How far a printing screen lifts is set by hand on two rods, and we need the adjusting piece for them: 400 a year.

Datum: top of the beam on which the rod's head rests, on the rod's axis. The head is threaded M16 (pitch 2 mm) and stands 32 mm high. Round it lies a steel yoke, 6.35 mm thick, with a 17 mm hole. A cylinder raises the yoke by 10 mm, and the yoke should take the rod along by your piece. Set down on the yoke, it must give the full 10 mm; set higher, any less, down to none.

Each rod takes up to 320 N. The setting must hold through millions of cycles, yet change with bare fingers. Towards the machine's middle, an arm passes 15.5 mm from the axis.

A long round nut on the M16 thread does the whole job. Each turn up takes 2 mm off the lift, so five turns go from 10 mm to none.

The diameter lies between two limits. It must bear on the yoke round a 17 mm hole, and the arm passes 15.5 mm away. 28 mm leaves 1.5 mm to the arm and a bearing ring of about 300 mm², so 320 N presses with about 1 N/mm². Aluminium 6061 is ample.

It is 36 mm high, so that fingers can grip it above the yoke. Turned up by 10 mm, it still has nearly 16 mm of thread on the rod, about one diameter.

A cross hole for an M5 lock screw with a nylon tip sits only 8 mm above the bottom. There it meets the rod's thread at every setting, where a hole at mid-height would miss the rod once the nut is turned right up. The nylon drags on the thread: it keeps the nut from creeping, yet fingers can still turn it. A plain steel screw would need a key for each change, and would bruise the thread. The nut is turned and tapped right through, with 1 mm chamfers for the fingers.

The model, in build123d:

```python
"""Drop nut."""

from functools import cache
from build123d import *

Y = Vector(0, 1, 0)
Z = Vector(0, 0, 1)
ORIGIN = [(0, 0, 0)]
CUT = Mode.SUBTRACT
DROP_HEAD = 16
DROP_NUT_D = 28
DROP_NUT_H = 36
DROP_LOCK_Z = 8


def spots(points, way=Z, frame=Location()):
    """A place at each point of the frame, with its z along way."""
    return [frame * Location(Plane(Vector(point), z_dir=way)) for point in points]


def boss(d, points, way, length, mode=Mode.ADD):
    with Locations(*spots(points, way)):
        Cylinder(d / 2, length, align=(Align.CENTER, Align.CENTER, Align.MIN), mode=mode)


def drill(d, points, way, depth):
    boss(d, points, way, depth, CUT)


@cache
def make_drop_nut():
    """From the middle of its underside, which is 6.35 above the beam when the nut is set down on the yoke.
    The yoke lifts the screen by it. Each turn up its rod takes 2 off the lift, from 10 to none."""
    with BuildPart() as nut:
        boss(DROP_NUT_D, ORIGIN, Z, DROP_NUT_H)
        chamfer(nut.edges().filter_by(GeomType.CIRCLE), 1)
        drill(DROP_HEAD, ORIGIN, Z, DROP_NUT_H)
        drill(5, [(0, 0, DROP_LOCK_Z)], Y, DROP_NUT_D)  # lock screw
    return nut.part


result = make_drop_nut()
```
